A sensor chip reads the bend of a prosthetic knee from a disc magnet, 6 mm in diameter and 2.5 thick, which this part must carry centrally on the end of the steel knee axle. The axle's end has a 6 mm bore; the sensor's board lies 5.0 mm beyond that end, with the last 1.5 mm kept free for the chip. In assembly a needle bearing for a 12 mm shaft slides over the part. It turns slowly with the knee, carries no load, and 300 are needed a year.

The magnet's field must reach the chip undisturbed, so the holder has to be non-magnetic, and it also keeps the magnet a little away from the steel axle. Aluminium 6061 does this, and every surface comes from one turning set-up, so that pocket and stem share an axis.

The stem is 5.95 mm in diameter and 5 mm long, which centres it in the axle's bore with just enough room for glue; its end is tapered to enter easily.

The head is 9 mm across, well inside the 12 mm that the bearing must pass over. It stands 3.2 mm out from the axle, so 1.8 mm remain to the board. A pocket of 6.05 mm, 2.5 deep, takes the magnet flush with the rim and leaves a floor of 0.7 mm. The steel axle pulls the magnet only into its pocket, so glue is enough there too.

CAD program (OpenSCAD, mm):

```openscad
// Magnet holder.

$fn = 96;

axle_bore = 6;
magnet_d = 6;
magnet_h = 2.5;
holder_d = 9;
holder_h = 3.2;
holder_stem = 5;
glue = 0.05;
eps = 0.01;

holder_profile = [
    [0, -holder_stem],
    [axle_bore - 1, -holder_stem],
    [axle_bore - glue, 0.5 - holder_stem],
    [axle_bore - glue, 0],
    [holder_d, 0],
    [holder_d, holder_h],
    [0, holder_h]
];

// A solid of revolution from (diameter, z) corners.
module turned(profile) {
    rotate_extrude()
        polygon([for (p = profile) [p[0] / 2, p[1]]]);
}

module holder() {
    difference() {
        turned(holder_profile);
        translate([0, 0, holder_h - magnet_h])
            cylinder(d = magnet_d + glue, h = magnet_h + eps);
    }
}

holder();
```
